- Threaded outlet on a water pipe for a small valve.
- Pipe: stainless 304, 76.1 mm outside, 3 mm wall, with a 22 mm hole square to its axis. Datum: the pipe's axis.
- Valves: male G 1/4, up to 10 mm long, with a flat shoulder up to 26 mm across.
- The valve's shoulder must lie at least 10 mm outside the pipe. Nothing may stand more than 3 mm into the water.
- 12 bar, fresh or dirty water, vibration from driving.
- Two in each robot, 80 a year.

The pipe's 3 mm wall is too thin for a thread, so a short sleeve is welded into its hole. It is turned from 304, like the pipe, and tapped G 1/4 right through, which lets the outlet drain and takes either valve.

The outside is 21.9 mm, for an easy fit in the 22 mm hole. It is 20 mm long. 15 mm stand outside, which keeps the shoulder and the thread away from the weld. The inner end lies 33 mm from the pipe's axis and stands 2 mm into the water on the boss's centre line. At the sides, where the curved wall falls away, it still just reaches through.

The wall round the thread is 4.4 mm. The pressure pushes the valve out with only 1.2 × 136 = 163 N, so handling and weld heat set the wall, not the water.

CAD program (build123d, mm):

```python
"""Branch boss; z = 0 is its inner end, 33 mm from the pipe's axis, and z runs outward."""

from build123d import *

BRANCH_D = 22
G14 = (13.157, 1.337)  # G 1/4, ISO 228


def outline(points, plane=Plane.XY):
    """A closed outline; a third number rounds that corner."""
    with BuildSketch(plane) as sketch:
        Polygon(*[p[:2] for p in points], align=None)
        for u, v, radius in (p for p in points if len(p) > 2):
            fillet(sketch.vertices().sort_by_distance((u, v, 0))[0], radius)
    return sketch.sketch


def turned(points, plane=Plane.XZ):
    """Half section of a round piece from (diameter, z); a third number chamfers that corner."""
    corners = [Vector(p[0] / 2, p[1]) for p in points]
    out = []
    for k, (corner, point) in enumerate(zip(corners, points)):
        neighbours = (corners[k - 1], corners[(k + 1) % len(corners)])
        out += [corner + (other - corner).normalized() * point[2] for other in neighbours] if len(point) > 2 else [corner]
    return outline([(p.X, p.Y) for p in out], plane)


BRANCH_LENGTH = 20

with BuildPart() as boss:
    revolve(turned([(G14[0], 0), (BRANCH_D - 0.1, 0, 0.5), (BRANCH_D - 0.1, BRANCH_LENGTH, 0.5), (G14[0], BRANCH_LENGTH)]), Axis.Z)

result = boss.part
```
